A sealed ballast canister, 57 mm in diameter and 214 long, rides on the outside of the aeroplane's right landing-gear legs. This bracket joins the two. Distances run along the canister from its middle.

The legs are 5 mm steel wires in one plane, which slopes at about 50° to the ground, and the canister lies on its upper side. The front leg crosses 37 mm ahead and leans 14.5°; the rear leg crosses 52.5 mm behind and leans 19.8° the other way, so that they meet further down. Behind each leg sits a saddle with two plain 3.4 mm holes for M3 screws and lock nuts, 10.5 mm either side of the leg and square to it. The canister is held by 12 mm wide nylon bands.

Full, it weighs 1.4 kg, which makes 55 N at 4 g. The legs must not be drilled. 100 a year.

A round canister needs two lines to rest on, or it will rock. A channel gives them: 26 mm wide, 9 mm high and 166 mm long, with its lips outward. The canister lies on their inner edges, 23 mm apart, and clear of the screw heads inside.

It is 1.5 mm aluminium 5052-H32, a grade that folds without cracking; the inside bends have a 1.5 mm radius. Laser cutting and a brake suit 100 a year without tooling.

Four 3.4 mm holes match the saddles. Each pair is turned to its leg's lean, so the screws nip the wire squarely and the legs stay undrilled.

The channel is centred 10 mm behind the canister's middle, close to midway between the legs. The bands sit 72 mm either side of its centre, about 25 mm outside the front leg. There 31 N × 25 mm = 0.8 N m, or 13 MPa at the lips. The slope also twists the channel, as the canister's axis stands 35 mm off its back: 31 N × 35 mm × sin 50° = 0.8 N m, or about 27 MPa in shear. Both are far below yield, which is about 190 MPa in tension and 110 MPa in shear.

CAD program (FreeCAD, mm):

```python
"""Canister bracket. A channel across both right legs; the canister lies on its lips.

The origin is the middle of the channel's back, which lies on the legs, 10 mm behind the canister's middle: +x forward, +z outward to the canister."""

import math
import FreeCAD as App
import Part
from FreeCAD import Vector

RIGHT = -1
M3_CLEAR = 3.4
NOSE_X = 218
BELLY = [(-50, 246), (NOSE_X, 268)]  # the straight part over the gear
WHEEL_D = 100
AXLE_X = 100
GEAR_D = 5
GEAR_X = (152, 8)
SHOULDER_Y = 81
KNEE_Y = 252
SPLICE = (12, 42)  # up the front leg: where the rear leg lies against it
STRAP_HOLES = 21
CAN_X = 98
CAN_DOWN_LEG = 92
BRACKET_L = 166
BRACKET_W = 26
BRACKET_H = 9
BRACKET_T = 1.5
BRACKET_X = -10


def station(line, x):
    """A place on a line in the side view, with z square to the line and upward."""
    (ax, az), (bx, bz) = line
    slope = math.degrees(math.atan2(bz - az, bx - ax))
    height = az + (bz - az) * (x - ax) / (bx - ax)
    return App.Placement(Vector(x, 0, height), App.Rotation(Vector(0, 1, 0), -slope))


def frame(origin, x_dir, z_dir):
    return App.Placement(origin, App.Rotation(x_dir, z_dir.cross(x_dir), z_dir, "ZXY"))


def pos(x, y, z):
    return App.Placement(Vector(x, y, z), App.Rotation())


GEAR = [station(BELLY, x) * pos(0, 0, -GEAR_D / 2) for x in GEAR_X]  # the middle of the front and the rear wire
SHOULDERS = [gear.multVec(Vector(0, RIGHT * SHOULDER_Y, 0)) for gear in GEAR]


def leg():
    """At the knee of the right front leg, with x up the leg and y toward the rear leg."""
    knee = Vector(AXLE_X, RIGHT * KNEE_Y, WHEEL_D / 2)
    front, rear = (shoulder - knee for shoulder in SHOULDERS)
    return frame(knee, front, front.cross(rear))


LEG = leg()
FRONT_WIRE = [SHOULDERS[0], LEG.Base]
REAR_WIRE = [SHOULDERS[1], LEG.multVec(Vector(SPLICE[1], GEAR_D, 0))]


def canister_place():
    """In the plane of the right legs, with x forward and z outward."""
    forward = GEAR[0].Rotation.multVec(Vector(1, 0, 0))
    out = LEG.Rotation.multVec(Vector(0, 0, 1))
    on_leg = FRONT_WIRE[0] + (FRONT_WIRE[1] - FRONT_WIRE[0]).normalize() * CAN_DOWN_LEG
    return frame(on_leg + forward * ((CAN_X - on_leg.x) / forward.x), forward, out * math.copysign(1, out.z))


CAN_FRAME = canister_place()


def leg_strap(top, bottom):
    """Where a leg crosses the canister's bracket, with y along the leg and z inward."""
    across = CAN_FRAME.Rotation.multVec(Vector(0, 1, 0))
    along = (bottom - top).normalize()
    at = top + along * ((CAN_FRAME.Base - top).dot(across) / along.dot(across))
    inward = CAN_FRAME.Rotation.multVec(Vector(0, 0, -1))
    return frame(at, along.cross(inward), inward)


LEG_STRAPS = [leg_strap(*FRONT_WIRE), leg_strap(*REAR_WIRE)]
LEG_BOLTS = [
    strap.multVec(Vector(end * STRAP_HOLES / 2, 0, -GEAR_D / 2 - BRACKET_T))
    for strap in LEG_STRAPS for end in (-1, 1)
]
BRACKET = CAN_FRAME * pos(BRACKET_X, 0, GEAR_D / 2)


def rounded_block(inset):
    """The channel's outline moved inward by inset, with its two long bottom edges rounded."""
    width = BRACKET_W - 2 * inset
    block = Part.makeBox(BRACKET_L, width, BRACKET_H - inset, Vector(-BRACKET_L / 2, -width / 2, inset))
    edges = [
        e for e in block.Edges
        if abs(e.CenterOfMass.z - inset) < 0.01 and abs(e.CenterOfMass.y) > width / 4
    ]
    return block.makeFillet(2 * BRACKET_T - inset, edges)


channel = rounded_block(0).cut(rounded_block(BRACKET_T))
for bolt in LEG_BOLTS:
    centre = BRACKET.inverse().multVec(bolt)
    channel = channel.cut(Part.makeCylinder(M3_CLEAR / 2, 4 * BRACKET_T, centre - Vector(0, 0, 2 * BRACKET_T)))

result = channel.removeSplitter()
Part.show(result)
```
